- One of two parallel top members that tie a small off-road rover's front and rear suspension together.
- Datum: the rover's middle at ground level. The member runs lengthwise, centred 58 mm from the mid-plane and 342 mm up. Its ends meet steel plates at 812 mm each way.
- Near each end it rests on cross plates at 588 and 812 mm. Between them, at 640 mm, a damper bracket on top pushes up with 9.7 kN.
- Its inner face, 38 mm from the mid-plane, is struck by a steering stop with 5.1 kN.
- Room: suspension eyes begin 84 mm from the mid-plane, and gear housings below reach 314 mm high. A steering lever that swings under the member reaches 324 mm.
- Dust, splashes and stones.
- Four a year.

The plates at both ends are steel, so a steel member can be welded to them directly. I use S355 box section, 40 x 30 x 3 mm, sawn square to 1,624 mm. It needs no other machining.

Bending under the damper bracket is 9,700 x 52 x 172 / 224 = 387,000 N mm. The section's 3,280 mm³ bring that to 118 MPa, far below yield.

The steering stop decides the wall. If 50 mm of the side wall shares the blow, 3 mm sees 5,100 x 24 / 8 / 75 = 204 MPa. A 2 mm wall would see nearly 500 MPa and dent.

The 40 mm width puts the inner face at 38 mm, where the stop needs it, and the outer face at 78 mm, 6 mm clear of the suspension eyes. Its underside, at 327 mm, passes 13 mm above the gear housings and 3 mm above the steering lever. The flat top gives brackets a seat for their welds.

The part in CadQuery (millimetres):

```python
"""Upper spine, drawn about its own middle, which lies 58 mm from the rover's mid-plane and 342 mm up: z runs lengthwise, x across, y up."""

import cadquery as cq

WHEELBASE = 1400
SPINE_W = 40
SPINE_H = 30
SPINE_R = 3
UPPER_WALL = 3
BULKHEAD_Y = 112
UPPER_SPINE_L = WHEELBASE + 2 * BULKHEAD_Y

tube = (
    cq.Workplane("XY")
    .box(SPINE_W, SPINE_H, UPPER_SPINE_L)
    .edges("|Z")
    .fillet(SPINE_R)
    .faces(">Z")
    .workplane(centerOption="CenterOfBoundBox")
    .rect(SPINE_W - 2 * UPPER_WALL, SPINE_H - 2 * UPPER_WALL)
    .cutThruAll()
)

result = tube
```
